This part carries three phase terminals in front of a live heat sink ring. Datum: the ring's front face; angles run counter-clockwise seen from the rear.

- Ring: radius 30 to 48 mm, 10 thick. Its 9 mm support holes, at radius 39 and 30° and 270°, take earthed 6 mm sleeves; a 12 mm spring washer presses from the front. Another insulator fills each hole's rear half.
- Phases: 90°, 210°, 330°. On each radius, at 28.2 mm, a driver needs a 7.6 mm way rearward.
- Terminals: M4 brass inserts, 6.4 × 6 mm, at radius 24 mm, 20.7° past each phase.
- Lugs: lie on straps 1.2 thick, whose undersides are 2 mm ahead of the datum, and point 78° clockwise from the phase radius. Their 7 mm barrels, 9 to 17 mm from the screw, must not turn.
- A 6.8 × 7.9 mm socket snaps into a 2 mm panel at 35°, radius 24.5.
- A 32 mm bearing passes through the middle.

62 A a phase, 150 °C, 30,000 a year.

All three terminals, the socket and both supports can share one flat ring, which needs no screws of its own. BMC insulates, keeps its shape at 150 °C and moulds round the brass inserts; it is compression moulded and parted on the face that lies on the heat sink.

The plate is 2 mm thick, as the socket's barbs require. Its bore is 36.8 mm, so the 32 mm bearing passes with 2.4 mm to spare all round.

Each insert is 6 mm long, so a boss carries it 4 mm past the plate, inside the heat sink's ring. Two pegs, 3.2 mm thick at the root and with 7.2 mm between them, stand on either side of a lug's barrel and take the tightening torque.

Notches 7.6 mm wide open the driver's ways. Two ears reach the supports, and from each a 4.8 mm spigot enters the 9 mm hole and keeps the live ring off the earthed sleeve.

The part in build123d (millimetres):

```python
"""Terminal block. z = 0 is the heat sink's front face, and z points rearward."""

import math
from build123d import *

BOLT_ANGLES = (90, 210, 330)
LUG_FLANK = 15
VENT_R = 39
VENT_PITCH = 5.4
VENT_RADII = [VENT_R + k * VENT_PITCH for k in range(-3, 3)]
PHASE_ANGLES = BOLT_ANGLES
SUPPORT_ANGLES = (30, 270)
THYRISTOR_R = VENT_RADII[1]
SINK_R = VENT_R
STRAP_Y = 8.5
TERMINAL_X = 22.5
DRIVER_WAY = 7.6
TERMINAL_INSERT = (4, 6.4, 6)
BLOCK_T, BLOCK_IN_R, BLOCK_OUT_R, BLOCK_BOSS_D, BLOCK_LOBE_R, BLOCK_EAR_R = 2, 18.4, 31, 10.4, 10.5, 7
PEG_D, PEG_HEIGHT, PEG_SPOT, PEG_LOBE_R = 3.2, 3.5, (16.3, 5.2), 4.5  # a peg on each side of a ring lug keeps it from turning
SOCKET_ANGLE = 35
SOCKET_R = 24.5
SOCKET_BODY = (6.8, 7.9, 16.9)
RING_LUG_ANGLE = -78
SUPPORT_HOLE, SUPPORT_BUSH, SUPPORT_SPIGOT = 9, (6.2, 2 * BLOCK_EAR_R, 2.2), 4.8  # bore, outside and length of the insulator behind; the ears have its bore and outside
LOW = (Align.CENTER, Align.CENTER, Align.MIN)
HIGH = (Align.CENTER, Align.CENTER, Align.MAX)


def tan(degrees):
    return math.tan(math.radians(degrees))


def polar(radius, angle):
    return radius * math.cos(math.radians(angle)), radius * math.sin(math.radians(angle))


def across(station, angle=0):
    """The plane square to the ring's axis at z = station, with its x toward the angle."""
    return Plane((0, 0, station), x_dir=(*polar(1, angle), 0), z_dir=(0, 0, 1))


def arm(reach, radius, flank, angle=0, start=40):
    """An ear: a round end at reach from the axis, and straight flanks that spread toward the axis."""
    dx, dy = polar(radius, 90 - flank)
    root = dy + (reach + dx - start) * tan(flank)
    with BuildSketch(across(0, angle)) as sketch:
        with BuildLine():
            Polyline((reach + dx, dy), (start, root), (start, -root), (reach + dx, -dy))
            ThreePointArc((reach + dx, -dy), (reach + radius, 0), (reach + dx, dy))
        make_face()
    return sketch.sketch


def sharp_corners(face):
    """The vertices at which a face's outline has a kink."""
    edges = face.outer_wire().order_edges()
    return [face.vertices().sort_by_distance(b @ 0)[0] for a, b in zip(edges[-1:] + edges[:-1], edges) if (a % 1).get_angle(b % 0) > 1]


def faces_at(part, z):
    return part.faces().filter_by(Plane.XY).filter_by_position(Axis.Z, z - 0.01, z + 0.01)


def on_straps(x):
    """A place on the line of each phase's strap."""
    return [Rot(0, 0, a) * Pos(x, STRAP_Y) for a in PHASE_ANGLES]


def block_moulding():
    """A ring that lies on the heat sink, with a boss, two pegs and a driver's notch for each phase; its two ears insulate the supports' sleeves."""
    terminals, boss = on_straps(TERMINAL_X), TERMINAL_INSERT[2] - BLOCK_T
    pegs = [place * Rot(0, 0, RING_LUG_ANGLE) * Pos(PEG_SPOT[0], side * PEG_SPOT[1]) for place in terminals for side in (-1, 1)]
    with BuildPart() as part:
        with BuildSketch() as plate:
            Circle(BLOCK_OUT_R)
            add([arm(SINK_R, BLOCK_EAR_R, LUG_FLANK, a, TERMINAL_X) for a in SUPPORT_ANGLES])
            for places, radius in ((terminals, BLOCK_LOBE_R), (pegs, PEG_LOBE_R)):
                with Locations(*places):
                    Circle(radius)
            with Locations(*[Rot(0, 0, a) * Pos(SINK_R, 0) for a in PHASE_ANGLES]):
                SlotCenterToCenter(2 * (SINK_R - THYRISTOR_R), DRIVER_WAY, mode=Mode.SUBTRACT)
            fillet(sharp_corners(plate.face()), 1.5)
            Circle(BLOCK_IN_R, mode=Mode.SUBTRACT)
            with Locations(Rot(0, 0, SOCKET_ANGLE) * Pos(SOCKET_R, 0)):
                RectangleRounded(SOCKET_BODY[0] + 0.2, SOCKET_BODY[1] + 0.2, 0.5, mode=Mode.SUBTRACT)
        extrude(amount=-BLOCK_T)
        with Locations(*terminals):
            Cone(BLOCK_BOSS_D / 2, BLOCK_BOSS_D / 2 - boss * tan(1), boss, align=LOW)
        with Locations(*[peg * Pos(0, 0, -BLOCK_T) for peg in pegs]):
            Cone(PEG_D / 2 - PEG_HEIGHT * tan(3), PEG_D / 2, PEG_HEIGHT, align=HIGH)
        with Locations(*[polar(SINK_R, a) for a in SUPPORT_ANGLES]):
            Cone(SUPPORT_HOLE / 2 - 0.1, SUPPORT_HOLE / 2 - 0.2, SUPPORT_SPIGOT, align=LOW)
            with Locations((0, 0, -BLOCK_T)):
                Cone(SUPPORT_BUSH[0] / 2 + 0.1, SUPPORT_BUSH[0] / 2, BLOCK_T + SUPPORT_SPIGOT, align=LOW, mode=Mode.SUBTRACT)
        fillet([e for z in (boss, SUPPORT_SPIGOT, -BLOCK_T - PEG_HEIGHT) for f in faces_at(part, z) for e in f.outer_wire().edges()], 0.4)
    return part.part


with BuildPart() as part:
    add(block_moulding())
    with Locations(*on_straps(TERMINAL_X)):
        Hole(TERMINAL_INSERT[1] / 2)

result = part.part
```
